- A ball stud is screwed into a plastic post by hand. This part is the grip that drives it, and afterwards the shoulder that rests on the post.
- Datum: the post's top face, flat and 17 mm across, square to the stud.
- Steel nut inside: 1/4-20 UNC, 8 mm outside, knurled, 6.4 mm long, its lower end on the datum. It must not turn or slip in this part.
- The ball's centre is 22 mm above the datum. The arm's centre line runs through it and swings down to 19° below level, and the arm's plates reach 10.5 mm to either side of that line.
- Torque: up to 0.5 N m.
- The seat on the post must be flat, with nothing raised that could hold it off.
- Indoors, -10 to +50 °C. Yearly need: 20,000.

Glass-filled nylon (PA6-GF30), moulded over the nut, holds the knurl without a second operation. At 0.5 N m the force at the nut's 4 mm radius is 125 N. Spread over its 161 mm² outside, that is 0.8 MPa of shear.

The collar is as long as the nut, 6.4 mm, so its upper edge is 15.6 mm below the ball's centre and 7 mm out. With the arm at its lowest, that edge is 15.6 cos 19° - 7 sin 19° = 12.5 mm from the arm's centre line. The plates reach 10.5 mm, which leaves 2 mm. The grip is 16 mm across, inside the post's 17 mm top, with 44 straight ribs 0.3 mm deep that draw cleanly along the axis. The upper edge is bevelled over 1 mm.

The lowest 1.5 mm steps in to a plain 13 mm foot. That step is the parting line, and the gate sits there on the ribs' lower edge. Its mark therefore stays 1.5 mm above the post, and the seat is left clean.

The model, in FreeCAD:

```python
"""Collar."""

import FreeCAD as App
import Part
from FreeCAD import Vector
from math import cos, pi, sin

INSERT_D = 8
INSERT_L = 6.4
COLLAR_D, COLLAR_FOOT, COLLAR_RIBS = 16, 1.5, 44


def ribbed(d, ribs, depth, z):
    """The outline of a grip with straight ribs."""
    steps = [(d / 2 - depth * (k % 3 == 2), 2 * pi * k / (3 * ribs)) for k in range(3 * ribs)]
    points = [Vector(r * cos(a), r * sin(a), z) for r, a in steps]
    return Part.makePolygon(points + points[:1])


grip = Part.Face(ribbed(COLLAR_D, COLLAR_RIBS, 0.3, COLLAR_FOOT)).extrude(
    Vector(0, 0, INSERT_L - COLLAR_FOOT - 1)
)
cone = Part.makeCone(
    COLLAR_D / 2 - 0.4, COLLAR_D / 2 - 1, 1, Vector(0, 0, INSERT_L - 1)
)

collar = (
    Part.makeCylinder(COLLAR_D / 2 - 1.5, COLLAR_FOOT)
    .fuse(grip)
    .fuse(cone)
    .cut(Part.makeCylinder(INSERT_D / 2, INSERT_L))
)

result = collar
Part.show(result)
```
